The body of our collecting robot is two formed ABS halves, 2.5 mm thick, that meet on the centre plane. This piece backs the rear seam from inside and guides two cables up the back. One per robot, 50 a year.

Measure from the floor and the body's axis. The inner face of the wall curves; you get the surface, and at 150 mm up it lies 133 mm behind the axis. The strip may run from 20 to 250 mm up, between the base plate and the coin slot's frame. Keep within 15 mm of the seam on either side.

The cables are 3.2 mm thick and rise side by side 124.5 mm behind the axis, 150 mm up. They are laid in by hand from the robot's left, plugs already fitted. For the seam, assume that all of a 100 N lean on the head tries to part it.

The seam needs a backing that follows a double curve closely enough to glue. I print it in ABS, the same plastic as the halves, so one solvent joint suits both.

It is 20 mm wide, 3 mm thick and 208 mm tall, from 24 to 232 mm up. Only the lowest 5 mm are thinner: the inner side is cut upright there, 87.5 mm behind the axis, and leaves about 0.5 mm at the foot. The glued face keeps its full length. Each half gets a bond of about 10 x 208 = 2,080 mm², so 100 N makes only 0.05 MPa. The outer face leaves 0.1 mm for the bond line.

The cable guide grows out of the strip at 150 mm: a loop 8 mm tall with an opening of 8 x 15.2 mm, enough for both cables side by side. Since the plugs are already on, the cables cannot be threaded. A 3.6 mm slit in the loop's left side lets each 3.2 mm cable in sideways.

It is printed solid on its long edge with the slit on the bed, so the layers run along the strip.

The model, in build123d:

```python
"""Back strip."""

import functools
import math
from build123d import *

FLOOR_GAP = 13
BODY_TOP = 335
BODY_FAN = 22  # the sections fan forward from level to this angle
BODY_BACK = (-83, -135, -129, -175, -116, -66)
BODY_FRONT = (151, 154, 159, 146, 121, 99)
BODY_HALF = (121, 123, 134, 119, 98, 79)
BODY_FULL_BACK, BODY_FULL_FRONT = (3.7, 3.1, 3.5, 2.1), (3.2, 5.1, 2.9, 1.9)  # 2 is an ellipse, 5 nearly square
DRAFT = 1.5  # each half leans in from the seam
WALL, BOND = 2.5, 0.1  # formed wall and bond line
STRIP_WIDE = 20
STRIP_T = 3
BACK_STRIP = (24, 232)
HOOK_X = -124.5
HOOK_Z = 150


def blend(controls, u):
    n = len(controls) - 1
    return sum(math.comb(n, i) * u**i * (1 - u) ** (n - i) * value for i, value in enumerate(controls))


def oval(back, front, half, full_back, full_front, turn, lean=0.0):
    """The point of a rounded oblong that lies at that turn (radians) from its nose."""
    c, s = math.cos(turn), math.sin(turn)
    n = (full_back + full_front) / 2 + (full_front - full_back) / 2 * c
    r = (abs(c) ** n + abs(s) ** n) ** (-1 / n)
    return (back + front) / 2 + ((front - back) / 2 - lean * half * r * s) * r * c, half * r * s


def fan(u):
    return math.radians(BODY_FAN) * u * abs(u)


def body_at(u, turn):
    sizes = (blend(c, u) for c in (BODY_BACK, BODY_FRONT, BODY_HALF, BODY_FULL_BACK, BODY_FULL_FRONT))
    x, y = oval(*sizes, turn, math.tan(math.radians(DRAFT)))
    return Vector(x * math.cos(fan(u)), y, FLOOR_GAP + (BODY_TOP - FLOOR_GAP) * u - x * math.sin(fan(u)))


def outward(surface, u, turn, step=1e-4):
    return (surface(u, turn + step) - surface(u, turn - step)).cross(surface(u + step, turn) - surface(u - step, turn)).normalized()


def body_point(u, turn, inset=0.0):
    """The point that lies inset under the body's skin, in the plane of section u."""
    normal, axis = outward(body_at, u, turn), Vector(math.sin(fan(u)), 0, math.cos(fan(u)))
    level = normal - axis * normal.dot(axis)
    return body_at(u, turn) - level * (inset / level.dot(level))


def spline(points, closed=False):
    return Edge.make_spline(points, periodic=closed, parameters=list(range(len(points) + closed)))


def steps(first, last, count):
    return [first + (last - first) * k / count for k in range(count + 1)]


def half_rib(u, inset):
    points = [body_point(u, turn, inset) for turn in steps(0, math.pi, 24)]
    points[0].Y = points[-1].Y = 0
    return points


@functools.cache
def body(inset, low, high):
    """The whole egg between two sections."""
    ribs = [half_rib(u, inset) for u in steps(low, high, max(4, round(14 * (high - low))))]
    return Solid.make_loft([Wire([spline(rib), spline([Vector(p.X, -p.Y, p.Z) for p in rib[::-1]])]) for rib in ribs])


def slab(x, y, z, mode=Mode.ADD):
    """A block between two values on each axis."""
    with Locations((min(x), min(y), min(z))):
        Box(*(abs(b - a) for a, b in (x, y, z)), align=Align.MIN, mode=mode)


CUT = Mode.SUBTRACT


def lining(x, y, z, thick=None):
    """What a block leaves inside the shell's bond line; with thick, only a skin of it."""
    with BuildPart() as part:
        slab(x, y, z)
        add(body(WALL + BOND, -0.03, 1.04), mode=Mode.INTERSECT)
        if thick:
            add(body(WALL + BOND + thick, -0.03, 1.04), mode=CUT)
    return part.part


with BuildPart() as strip:
    add(lining((-150, -87.5), (-STRIP_WIDE / 2, STRIP_WIDE / 2), BACK_STRIP, STRIP_T))
    with BuildSketch(Plane.XY.offset(HOOK_Z)):  # hook for the loom
        with Locations((HOOK_X, 0)):
            Rectangle(14, STRIP_WIDE)
            RectangleRounded(8, STRIP_WIDE - 4.8, 1, mode=CUT)
        with Locations((HOOK_X + 2, STRIP_WIDE / 2)):
            Rectangle(3.6, 8, mode=CUT)
    extrude(amount=4, both=True)

result = strip.part
```
